Inside a battery module, three upright power and earth rods pass between a plug housing in the floor and a floating socket housing at the top. This part carries the socket housing and the module's breaker.

x = y = 0 is the part's middle, y points to the rear, and z counts from the module's lower edge.
- Floor: top face at z = 15, with 4.5 mm holes at x ±14, y ±97.5, reached from below.
- Socket housing: seat at z = 178, two M4 shoulder screws at x 8, y ±57. Unplugging pulls it up with about 60 N (estimate).
- Rods: 12 mm, at x 8, y −37.5, 12.5 and 37.5, moving 0.9 mm sideways. Keep 3 mm from them.
- Breaker rail: back at y = 87.5, M4 screws at x ±12.5, z 108.
- Cables in 22 mm grommets cross at x 0: z 84 in front, z 42 behind.
- For fingers and a board that lifts out, keep x < −12 free above z = 110, from the front to y = 75.
- 4,500 a year, dry rooms.

Housing and breaker both need a fixed place above the same floor, so one folded strip carries them: a portal 175 mm across its legs, with feet turned outward over the floor's holes. It is laser-cut and bent from 2 mm galvanised sheet, which needs no coating indoors.

The slot for the rods is 20 × 95 mm. That leaves 4 mm round a centred rod and 3.1 mm when it has moved fully aside.

A notch 13 mm deep runs along the top and down the upper 70 mm of the front leg, for the fingers and the board. Beside the slot, 9 + 6 = 15 mm of sheet remains. Half of the 60 N acts 29.5 mm from each leg: 30 × 29.5 / (15 × 2² / 6) = 89 MPa, even if the legs give no support against bending. Mild sheet yields at about 140 MPa.

Feet and rear leg have 5.4 mm holes for pressed-in M4 nuts. Two 7.1 mm holes on top take flush standoffs for the shoulder screws.

The model, in build123d:

```python
"""Bus frame. A portal that carries the socket housing on top and the breaker's rail behind."""

from build123d import *

HEAVY = 2
CLINCH = {3: (4.2, 6.3, 1.5), 4: (5.4, 7.9, 2), 6: (8.7, 11, 4)}  # hole, body, height
M4_STANDOFF_D = 7.1
FLOOR = 15
BUS_X, BUS_Y, BUS_PITCH, BUS_SCREWS = 238, 20, 25, 114
BUS_FIXINGS = [(BUS_X, BUS_Y + v) for v in (-BUS_SCREWS / 2, BUS_SCREWS / 2)]
ROD_D = 12
FRAME_X, FRAME_W, FRAME_SPAN, FRAME_TOP, FRAME_FOOT = 230, 48, 175, 178, 18
FRAME_FIXINGS = [(FRAME_X + u, BUS_Y + v) for u in (-14, 14) for v in (-FRAME_SPAN / 2 - 10, FRAME_SPAN / 2 + 10)]
FRAME_NOTCH, FRAME_NOTCH_H, FRAME_NOTCH_R = (13, 156), 70, 4  # for the fingers, and the management board's way out
FRONT_GROMMET_Z, REAR_GROMMET_Z, GROMMET_HOLE = 84, 42, 22
RAIL_SCREWS = 25
DC_BREAKER_Z = 108


def bent(t, *line):
    """The section of a sheet folded along this middle line, with an inside radius of one thickness."""
    points = [Vector(p) for p in line]
    ways = [(b - a).normalized() for a, b in zip(points, points[1:])]
    turns = list(zip(points, [ways[0], *ways], [*ways, ways[-1]]))
    sides = {s: [p + Vector(0, 0, s).cross(a + b) * (t / 2 / (1 + a.dot(b))) for p, a, b in turns] for s in (1, -1)}
    with BuildSketch() as section:
        Polygon(*sides[-1], *reversed(sides[1]), align=None)
        for s, corners in sides.items():
            for corner, (_, a, b) in list(zip(corners, turns))[1:-1]:
                fillet(section.vertices().sort_by_distance(corner)[0], t if a.cross(b).Z * s > 0 else 2 * t)
    return section.sketch


def rounds(d, places):
    with BuildSketch() as sketch:
        with Locations(*places):
            Circle(d / 2)
    return sketch.sketch


def windows(size, places, r=0.4):
    with BuildSketch() as sketch:
        with Locations(*places):
            RectangleRounded(*size, r)
    return sketch.sketch


def pierce(plane, *sketches, depth=3):
    """Cuts the sketches through the sheet that lies at this plane."""
    for sketch in sketches:
        extrude(plane * sketch, amount=depth, both=True, mode=Mode.SUBTRACT)


def pair(span, x=0, y=0):
    return [(x - span / 2, y), (x + span / 2, y)]


def shifted(places, x, y):
    return [(u + x, v + y) for u, v in places]


leg, toe, low, high = (FRAME_SPAN - HEAVY) / 2, FRAME_SPAN / 2 + FRAME_FOOT, FLOOR + HEAVY / 2, FRAME_TOP - HEAVY / 2
with BuildPart() as frame:
    extrude(Plane.YZ * bent(HEAVY, (-toe, low), (-leg, low), (-leg, high), (leg, high), (leg, low), (toe, low)), amount=FRAME_W / 2, both=True)
    pierce(Plane.XY.offset(FLOOR), rounds(CLINCH[4][0], shifted(FRAME_FIXINGS, -FRAME_X, -BUS_Y)))
    top = Plane.XY.offset(FRAME_TOP)
    pierce(top, rounds(M4_STANDOFF_D, shifted(BUS_FIXINGS, -FRAME_X, -BUS_Y)), windows((ROD_D + 8, 3 * BUS_PITCH + ROD_D + 8), [(BUS_X - FRAME_X, 0)], 9))
    pierce(top, windows((2 * FRAME_NOTCH[0], FRAME_NOTCH[1]), [(-FRAME_W / 2, 0)], FRAME_NOTCH_R))
    pierce(Plane.XZ.offset(leg), windows((2 * FRAME_NOTCH[0], 2 * FRAME_NOTCH_H), [(-FRAME_W / 2, FRAME_TOP)], FRAME_NOTCH_R), depth=FRAME_FOOT)
    pierce(Plane.XZ.offset(leg), rounds(GROMMET_HOLE, [(0, FRONT_GROMMET_Z)]))
    pierce(Plane.XZ.offset(-leg), rounds(GROMMET_HOLE, [(0, REAR_GROMMET_Z)]), rounds(CLINCH[4][0], pair(RAIL_SCREWS, 0, DC_BREAKER_Z)))

result = frame.part
```
